Robot arm joint housing, for shoulder and elbow: it holds the drive and carries the upper arm. Datum: the joint's axis, height 0 where the upper arm's axis crosses it, output side down.

From below come a reducer (flange 110 x 9, its upper face at -43, twelve M4 on 102; body 90 across, up to -15.5) and a stator, 85 across, from -6 to 12. From above comes a bearing carrier: seat at 20.5, spigot 82.6, disc 104, four M3 on 96, the first 22° from the arm, anticlockwise from above. An 18 mm notch in the disc's rim, toward the arm, lets the loom by. A cap closes the top on a seam at 46, tilted 14°, rising toward the arm. The next link turns 0.5 below -61; a lip seal, 100 x 110.6 and 3.4 thick, is pressed into the housing's mouth and runs on that link's flange.

The arm's collar bolts on 68 from the axis: spigot 86 x 5, eight M5 on 100 at 15° either side of each quarter, and a 3 mm dowel 50 below centre. A 7 mm loom runs from the arm to the space under the cap. Its connector, 25 x 25 x 11, is glued to the neck's floor, 60 from the axis, with its middle 22 to one side. Peak torque is 200 N m; splashes. 100 a year.

Two cylinders crossing in a T waste most of a billet, and 100 a year do not repay a die. I sand cast it in A356 over a core, mill the seats, drill in a jig and paint.

The barrel is 118 mm across. Its bores step down from below: 110.6 round the reducer's flange and for the lip seal, 90 to centre its body, 85.06 for bonding the stator, then a shoulder at 12 mm that stops the stator. Above the carrier's seat the room opens to 108. The barrel's own wall is thinnest round the flange, at 3.7 mm; at the stator it is over 16 mm, but only 4.5 mm where the loom's slot passes.

The neck is 115 mm across, so the M5 threads have metal on both sides. 200 N m pulls the most loaded of them with about 4 x 200 / (8 x 0.1) = 1,000 N, which is light for M5. A slot 18 mm wide and 45 high leads the loom up past the carrier. A small dimple on the neck serves as a zero mark.

The model, in CadQuery:

```python
"""Arm housing."""

import cadquery as cq
import math

PITCH = {3: 0.5, 4: 0.7, 5: 0.8}
TAP_DRILL = {3: 2.5, 4: 3.3, 5: 4.2}
BOND = 0.06  # play of a bonded seat

# housing
od, stub, end, top = 118, 115, 61, 79
seam, slant, room, blend = 46, 14, 108, 2.5
way = (18, 47, -10, 35)  # cable way

# reducer
seat, gear, gear_t, gear_pcd, gear_n = -43, 110, 9, 102, 12
m, gear_l, body, depth = 4, 16, 90, 27.5

# motor
stator, stack, stack_z, ledge = 85, 18, -6, 82.6
step, carrier, ring_pcd, small_m, carrier_l = 20.5, 8, 96, 3, 16
CARRIER_CLOCK = 22

COLLAR_AT = 68
COLLAR_PCD = 100
COLLAR_ROOM = 8
COLLAR_ANGLES = [quarter + side for quarter in range(0, 360, 90) for side in (-15, 15)]
UPPER_D = 86
PIN_HOLE, PIN_SEAT = 5, 3.1  # the dowel slides into a wider seat
ZERO_MARK_D, ZERO_MARK_DEPTH, ZERO_MARK_BACK = 3, 1, 4  # on the neck of an arm housing, beside its collar


def sin(angle):
    return math.sin(math.radians(angle))


def cos(angle):
    return math.cos(math.radians(angle))


def tapped(places, m, depth):
    return places.cboreHole(TAP_DRILL[m], m, depth, depth + 2.5 * PITCH[m])


neck = COLLAR_AT

# Barrel and neck, blended where they meet
part = (
    cq.Workplane(cq.Plane(origin=(0, 0, -end), xDir=(-1, 0, 0), normal=(0, 0, 1)))
    .circle(od / 2)
    .extrude(end + top)
    .union(cq.Workplane("YZ").circle(stub / 2).extrude(neck))
    .edges("not (%LINE or %CIRCLE)")
    .fillet(blend)
)

# The slanted face between housing and cap
cap_seat = cq.Plane(origin=(0, 0, seam), xDir=(cos(slant), 0, sin(slant)), normal=(-sin(slant), 0, cos(slant)))
part = part.cut(cq.Workplane(cap_seat).rect(4 * od, 4 * od).extrude(2 * od))

# Housing bores, as a half section of (radius, z)
recess, stack_top = (gear + 0.6) / 2, stack_z + stack
stator_r, stator_z = (stator + BOND) / 2, seat + depth + 1
housing_bores = (
    cq.Workplane("XZ")
    .polyline([
        (0, -end),
        (recess + 0.5, -end),
        (recess, -end + 0.5),
        (recess, seat),
        (body / 2 + 0.5, seat),
        (body / 2, seat + 0.5),
        (body / 2, stator_z),
        (stator_r + 0.5, stator_z),
        (stator_r, stator_z + 0.5),
        (stator_r, stack_top),
        (ledge / 2, stack_top),
        (ledge / 2, step),
        (room / 2, step),
        (room / 2, top),
        (0, top),
    ])
    .close()
    .revolve(360, (0, 0, 0), (0, 1, 0))
)
part = part.cut(housing_bores)

# The slot that leads from the neck to the room under the cap
wide, way_x, z0, z1 = way
cable_way = (
    cq.Workplane("YZ", origin=(neck, 0, (z0 + z1) / 2))
    .slot2D(z1 - z0, wide, 90)
    .extrude(way_x - neck)
)
part = part.cut(cable_way)

# Screws of the reducer, from below, and of the carrier, from above
gear_places = part.copyWorkplane(cq.Workplane("YX", origin=(0, 0, seat))).polarArray(
    gear_pcd / 2, 180 / gear_n, 360, gear_n
)
part = tapped(gear_places, m, gear_l - gear_t + 1.5)
carrier_places = part.copyWorkplane(cq.Workplane("XY", origin=(0, 0, step))).polarArray(
    ring_pcd / 2, CARRIER_CLOCK, 360, 4
)
part = tapped(carrier_places, small_m, carrier_l - carrier + 1)

# Collar: bore, screws and dowel hole
collar_bore = (
    cq.Workplane("XY")
    .polyline([
        (neck - COLLAR_ROOM, 0),
        (neck - COLLAR_ROOM, UPPER_D / 2),
        (neck - 0.5, UPPER_D / 2),
        (neck, UPPER_D / 2 + 0.5),
        (neck, 0),
    ])
    .close()
    .revolve(360, (0, 0, 0), (1, 0, 0))
)
part = part.cut(collar_bore)

collar_mouth = cq.Workplane("YZ", origin=(neck, 0, 0))
collar_places = part.copyWorkplane(collar_mouth).pushPoints(
    [(COLLAR_PCD / 2 * cos(angle), COLLAR_PCD / 2 * sin(angle)) for angle in COLLAR_ANGLES]
)
part = tapped(collar_places, 5, 9.2)
part = part.copyWorkplane(collar_mouth).pushPoints([(0, -COLLAR_PCD / 2)]).hole(PIN_SEAT, PIN_HOLE)

# Zero mark
zero_mark = (
    cq.Workplane("XY", origin=(neck - ZERO_MARK_BACK, 0, stub / 2))
    .circle(ZERO_MARK_D / 2)
    .extrude(-ZERO_MARK_DEPTH)
)
result = part.cut(zero_mark)
```
